Design the base of a table-mounted robot arm, 600 a year, for IP54 cells. From the shoulder axis at table height, x rearward, it takes a reducer at z 169 (85 mm register, sixteen M4 on 77, 4 mm dowel at y 38.5), and under a deck face at z 157 a motor flange (63 mm sealed spigot, six M5 on 92) whose 60 mm motor hangs to z 37; an M32 gland at x 110; M16 stop bolts or plugs at x 98.2 and 71.2, y ±50, seated at z 164; a rear panel at x 132 on six M4 (y ±52.5, z 28, 84, 140); a bottom lid on six M3 at (−49, ±41), (30, ±64), (115, ±64); an earth screw at (35, −45); and table M8 bolts at x −45 and 105, 6 mm dowels at x 30, all y ±77. The arm turns above the base at z 174; under it a stop block, 54 mm wide, sweeps from z 166 up, outside a radius of 66 mm. A 4 mm key at +y, in notches of base and arm, zeroes the shoulder. An arm crash puts up to 47 kN sideways on one stop bolt.

The base is a hollow box with precise seats at its top, so I sand cast it in A356, age it to T6 and mill foot, back and top. One core forms the room; it is open below, behind and on the axis, so it is well held, and motor and wiring go in through the same openings. Side walls are 6.5 mm and the rear wall 8 mm, with 1° of draft.

The deck is 12 mm thick between reducer and motor flange. Its 63 mm bore has an O-ring groove for the flange's spigot. Under each pair of M16 holes the top is thickened to a ledge that ends at z 145, which gives M16 19 mm of thread: 47 kN / (16 × 19) is 155 MPa in bearing on average. The foot is 193 × 170 × 10 mm, wide enough to surround the table bolts. A recess 4.5 mm deep underneath takes lid and gasket, so the foot still sits flat. A 4 mm notch in the top ring takes a key for zeroing the shoulder. The earth screw's hole is drilled and tapped right through from the top of that ring, since from below it lies 158 mm deep. With its lug and washer, an M4 × 8 earth screw fills only the lower 6.7 mm of the 14 mm hole, and spray could seep in along its thread: an M4 × 5 set screw in thread lock, sunk just below the ring's face, closes it from above.

The model, in FreeCAD:

```python
"""Base."""

import FreeCAD as App
import Part
from FreeCAD import Vector
import math

J1_RANGE = 132
J1_OVERRUN = 0.3
PITCH = {3: 0.5, 4: 0.7, 5: 0.8, 6: 1, 12: 1, 16: 2, 20: 1.5, 32: 1.5}
CLEAR = {3: 3.4, 4: 4.5, 5: 5.5, 6: 6.6, 8: 9}
HEAD = {3: 5.5, 4: 7, 5: 8.5, 6: 10, 16: 24}
COUNTERBORE = {3: 6.5, 4: 8, 5: 10, 6: 11, 16: 25}
LID_THREAD = 7
DRILL_POINT = 140
LEAD_IN = 0.5
TIGHT = 0.03
STOCK = 2.5  # machining stock on castings
GROOVE_W = 2.1
GROOVE_DEPTH = 1.15
GASKET_SET = 1.2
X, Y, Z = Vector(1, 0, 0), Vector(0, 1, 0), Vector(0, 0, 1)


def tan(degrees):
    return math.tan(math.radians(degrees))


def polar(radius, degrees, x=0):
    return x + radius * math.cos(math.radians(degrees)), radius * math.sin(math.radians(degrees))


def bolt_circle(diameter, count, start=0, x=0):
    return [polar(diameter / 2, start + 360 * k / count, x) for k in range(count)]


def both_sides(*points):
    return [(x, side * y) for x, y in points for side in (1, -1)]


FOOT_FRONT, BASE_REAR, FOOT_HALF, FOOT_T = -61, 132, 85, 10
BASE_R, BASE_TOP, BASE_WALL, REAR_WALL, BASE_DRAFT = 67.5, 165, 6.5, 8, 1
RING_R, RING_TOP, GLAND_X, GLAND_THREAD = 64, 172, 110, 32
FOOT_HOLES = both_sides((-45, 77), (105, 77))  # M8 on 150 x 154
FOOT_DOWELS, FOOT_DOWEL_D, FOOT_DOWEL_DEPTH = both_sides((30, 77)), 6, 5
CEILING, DECK_UNDER, DECK_BORE, DECK_FACE_D = 158, 157, 63, 103
LIP_HALF, LID_HALF, LID_FRONT, LID_REAR, LID_T, LID_SUNK, LID_PLAY = 56, 69, -58, 129, 3, 0.3, 0.3
LIP_FRONT, LIP_REAR, LID_CORNER = -52, 121, 8
LID_SCREW_HALF = 64  # the screws go up into the middle of the wall
LID_HOLES = both_sides(polar(LID_SCREW_HALF, 140), (30, LID_SCREW_HALF), (115, LID_SCREW_HALF))
WINDOW_W, WINDOW_H, PANEL_Z, WINDOW_R = 92, 106, 84, 8
LID_SEAT = LID_SUNK + LID_T + GASKET_SET
PANEL_HOLES = [(y, z) for y in (-52.5, 52.5) for z in (-56, 0, 56)]  # across and up, from the panel's middle
BASE_EARTH = (35, -45)  # M4 right through, closed from above with an M4 x 5 set screw in thread lock
J1_SEAT = 169
J1_SPLINE_D = 85
J1_SPLINE_HOLES = bolt_circle(77, 16, 11.25)
DECK_GROOVE_Z = 159
FLANGE_HOLES = bolt_circle(92, 6)
J1_DOWEL = polar(77 / 2, 90)
J1_DOWEL_D = 4
J1_DOWEL_DEPTH = 6
BLOCK_W = 54
STOP_BOLT = 16
STOP_SEAT = 164
STOP_Y = 50
J1_SHORT_RANGE = 118  # each bolt may change places with the plug in front of it, to fit the range to a cell
LEDGE_FROM, LEDGE_Y, LEDGE_UNDER = 56, 36, 145  # cast under the base's top for the bolts' threads


def stop_holes(j1_range):
    """Where the two bolts stand that the block meets just past this range."""
    c, s = polar(1, 180 - j1_range - J1_OVERRUN)
    return both_sides((round((BLOCK_W / 2 + HEAD[STOP_BOLT] / 2 + STOP_Y * c) / s, 1), STOP_Y))


STOP_HOLES, SPARE_HOLES = stop_holes(J1_RANGE), stop_holes(J1_SHORT_RANGE)
NOTCH_W = 4
NOTCH_DEPTH = 2
NOTCH_FROM = 59


def polygon_face(*points):
    points = [Vector(*p) for p in points]
    return Part.Face(Part.makePolygon(points + points[:1]))


def half_section(*points):
    """A closed outline of (radius, height) points, to be revolved about z."""
    return polygon_face(*[(r, 0, z) for r, z in points])


def drill_depth(d, thread):
    return thread + 2 * PITCH[d]


def blind_hole(d, depth, thread_d, thread):
    """A drilled hole from z = 0 down, with its point; its first part is wider, tapped or reamed."""
    mouth = [(thread_d / 2, 0), (thread_d / 2, -thread), (d / 2, -thread)]
    section = half_section((0, 0), *mouth, (d / 2, -depth), (0, -depth - d / 2 / tan(DRILL_POINT / 2)))
    return section.revolve(Vector(0, 0, 0), Z, 360)


def tapped(d, thread):
    return blind_hole(d - PITCH[d], drill_depth(d, thread), d, thread)


def before_reaming(d):
    return round(d) - (0.2 if d < 13 else 0.25)


def reamed(d, depth):
    return blind_hole(before_reaming(d), depth + 1, d, depth)


def drilled(points, d, z, depth):
    """Plain holes from z down."""
    return [Part.makeCylinder(d / 2, depth, Vector(x, y, z - depth)) for x, y in points]


def from_below(hole, points, z):
    flipped = hole.rotated(Vector(0, 0, 0), X, 180)
    return [flipped.translated(Vector(x, y, z)) for x, y in points]


def level_edges(shape, z):
    return [
        e for e in shape.Edges
        if all(abs(p.z - z) < 1e-3 for p in [e.CenterOfMass] + [v.Point for v in e.Vertexes])
    ]


def rounded_box(length, width, height, corner, radius, along):
    """A box with its four edges along one axis rounded."""
    box = Part.makeBox(length, width, height, corner)
    return box.makeFillet(radius, [e for e in box.Edges if abs(e.tangentAt(e.FirstParameter).dot(along)) > 0.99])


def arc(x, y, z, radius, start, end):
    """An arc about (x, y, z) from one angle to another."""
    points = [polar(radius, angle, x) for angle in (start, (start + end) / 2, end)]
    return Part.Arc(*[Vector(px, y + py, z) for px, py in points]).toShape()


def base_plan(radius, front, rear, z, corner):
    """Round in front, with a flat, and square behind."""
    cx = front + corner
    cy = math.sqrt((radius - corner) ** 2 - cx ** 2)
    turn = math.degrees(math.atan2(cy, cx))
    arcs = [
        arc(rear - corner, radius - corner, z, corner, 0, 90),
        arc(0, 0, z, radius, 90, turn),
        arc(cx, cy, z, corner, turn, 180),
        arc(cx, -cy, z, corner, 180, 360 - turn),
        arc(0, 0, z, radius, 360 - turn, 270),
        arc(rear - corner, corner - radius, z, corner, 270, 360),
    ]
    edges = []
    for this, following in zip(arcs, arcs[1:] + arcs[:1]):
        edges.append(this)
        p, q = this.Vertexes[-1].Point, following.Vertexes[0].Point
        if p.distanceToPoint(q) > 1e-6:
            edges.append(Part.LineSegment(p, q).toShape())
    return Part.Wire(edges)


def drafted_plan(radius, front, rear, z, corner, height):
    """The plan carried up or down from z, drawn in by the draft."""
    inset = abs(height) * tan(BASE_DRAFT)
    return Part.makeLoft([
        base_plan(radius, front, rear, z, corner),
        base_plan(radius - inset, front + inset, rear - inset, z + height, corner - inset),
    ], True, True)


def drafted_bar(half, front, rear, z, height):
    """A bar along x with drafted sides."""
    top = half - height * tan(BASE_DRAFT)
    section = polygon_face((front, -half, z), (front, half, z), (front, top, z + height), (front, -top, z + height))
    return section.extrude(Vector(rear - front, 0, 0))


def base_outside():
    """The base without its hollow, machined underneath, behind and on top."""
    height = BASE_TOP - FOOT_T
    foot = drafted_bar(FOOT_HALF - STOCK * tan(BASE_DRAFT), -FOOT_HALF, BASE_REAR, 0, FOOT_T)
    body = drafted_bar(BASE_R, 0, BASE_REAR, FOOT_T, height)
    nose = Part.makeCone(BASE_R, BASE_R - height * tan(BASE_DRAFT), height, Vector(0, 0, FOOT_T), Z, 180)
    nose = nose.rotated(Vector(0, 0, 0), Z, 90)
    base = body.fuse(nose).removeSplitter().fuse(foot).removeSplitter()
    base = base.makeFillet(2.5, [
        e for e in level_edges(base, FOOT_T)
        if e.CenterOfMass.x > -70 and abs(e.CenterOfMass.y) < BASE_R + 1
    ])
    base = base.fuse(Part.makeCylinder(RING_R, RING_TOP - BASE_TOP, Vector(0, 0, BASE_TOP))).removeSplitter()
    # drafted flat in front
    low, high = -10, RING_TOP + 10
    front = polygon_face(
        (-100, -100, low),
        (FOOT_FRONT + (low - FOOT_T) * tan(BASE_DRAFT), -100, low),
        (FOOT_FRONT + (high - FOOT_T) * tan(BASE_DRAFT), -100, high),
        (-100, -100, high),
    )
    return base.cut(front.extrude(Vector(0, 200, 0)))


def base_room():
    """The hollow of the base: open below and behind."""
    front, rear = FOOT_FRONT + BASE_WALL - 1, BASE_REAR - REAR_WALL
    room = drafted_plan(BASE_R - BASE_WALL, front, rear + 2.5, FOOT_T, 6, CEILING - FOOT_T)
    room = room.cut(Part.makeBox(50, 200, 200, Vector(rear, -100, 0)))
    for y in (LEDGE_Y, -LEDGE_Y - BASE_R):
        corner = Vector(LEDGE_FROM, y, LEDGE_UNDER)
        room = room.cut(rounded_box(BASE_REAR, BASE_R, CEILING - LEDGE_UNDER + 1, corner, 8, Z))
    room = room.removeSplitter()
    room = room.makeFillet(3, level_edges(room, CEILING))
    room = room.makeFillet(2, level_edges(room, FOOT_T))
    room = room.fuse(drafted_plan(LIP_HALF, LIP_FRONT, LIP_REAR, FOOT_T, LID_CORNER, -FOOT_T - STOCK))
    boss = CEILING - DECK_UNDER + 2
    room = room.cut(Part.makeCone(DECK_FACE_D / 2 - 3, DECK_FACE_D / 2 - 1, boss, Vector(0, 0, CEILING - boss)))
    window = rounded_box(
        REAR_WALL + 1 + 2 * STOCK, WINDOW_W, WINDOW_H,
        Vector(rear - 1, -WINDOW_W / 2, PANEL_Z - WINDOW_H / 2), WINDOW_R, X,
    )
    return room.fuse(window).removeSplitter()


def lid_recess():
    plan = base_plan(LID_HALF + LID_PLAY, LID_FRONT - LID_PLAY, LID_REAR + LID_PLAY, 0, LID_CORNER + LID_PLAY)
    return Part.Face(plan).extrude(Vector(0, 0, LID_SEAT))


base = base_outside().cut(base_room())

# reducer seat above the deck, motor flange seat under it
base = base.cut(Part.makeCylinder(J1_SPLINE_D / 2, RING_TOP - J1_SEAT, Vector(0, 0, J1_SEAT)))
base = base.cut(Part.makeCone(J1_SPLINE_D / 2, J1_SPLINE_D / 2 + LEAD_IN, LEAD_IN, Vector(0, 0, RING_TOP - LEAD_IN)))
base = base.cut(Part.makeCylinder(DECK_BORE / 2, 30, Vector(0, 0, RING_TOP - 30)))
base = base.cut(Part.makeCylinder(DECK_FACE_D / 2, 5, Vector(0, 0, DECK_UNDER - 5)))
base = base.cut(Part.makeCylinder(DECK_BORE / 2 + GROOVE_DEPTH, GROOVE_W, Vector(0, 0, DECK_GROOVE_Z)))
for points, d in ((J1_SPLINE_HOLES, CLEAR[4]), (FLANGE_HOLES, 5), ([BASE_EARTH], 4), ([(GLAND_X, 0)], GLAND_THREAD)):
    base = base.cut(drilled(points, d, RING_TOP, 20))
base = base.cut(drilled(STOP_HOLES + SPARE_HOLES, STOP_BOLT, BASE_TOP, BASE_TOP - LEDGE_UNDER))
# one at a time, as neighbouring counterbores may meet
for point in STOP_HOLES + SPARE_HOLES:
    base = base.cut(drilled([point], COUNTERBORE[STOP_BOLT], BASE_TOP, BASE_TOP - STOP_SEAT))
base = base.cut(reamed(J1_DOWEL_D - TIGHT, J1_DOWEL_DEPTH).translated(Vector(*J1_DOWEL, J1_SEAT)))
notch_end = 2 * RING_R - NOTCH_FROM
notch = Part.Wire([
    arc(0, NOTCH_FROM, RING_TOP, NOTCH_W / 2, 180, 360),
    *Part.makePolygon([
        Vector(NOTCH_W / 2, NOTCH_FROM, RING_TOP),
        Vector(NOTCH_W / 2, notch_end, RING_TOP),
        Vector(-NOTCH_W / 2, notch_end, RING_TOP),
        Vector(-NOTCH_W / 2, NOTCH_FROM, RING_TOP),
    ]).Edges,
])
base = base.cut(Part.Face(notch).extrude(Vector(0, 0, -NOTCH_DEPTH)))

# foot: lid recess, bolt and dowel holes
base = base.cut(lid_recess())
base = base.cut(from_below(tapped(3, LID_THREAD), LID_HOLES, LID_SEAT))
base = base.cut(drilled(FOOT_HOLES, CLEAR[8], FOOT_T + 3, FOOT_T + 3))
base = base.cut(from_below(reamed(FOOT_DOWEL_D, FOOT_DOWEL_DEPTH), FOOT_DOWELS, 0))
base = base.cut([
    Part.makeCylinder(4 / 2, REAR_WALL + 3, Vector(BASE_REAR, y, PANEL_Z + z), Vector(-1, 0, 0))
    for y, z in PANEL_HOLES
])

result = base.removeSplitter()
Part.show(result)
```
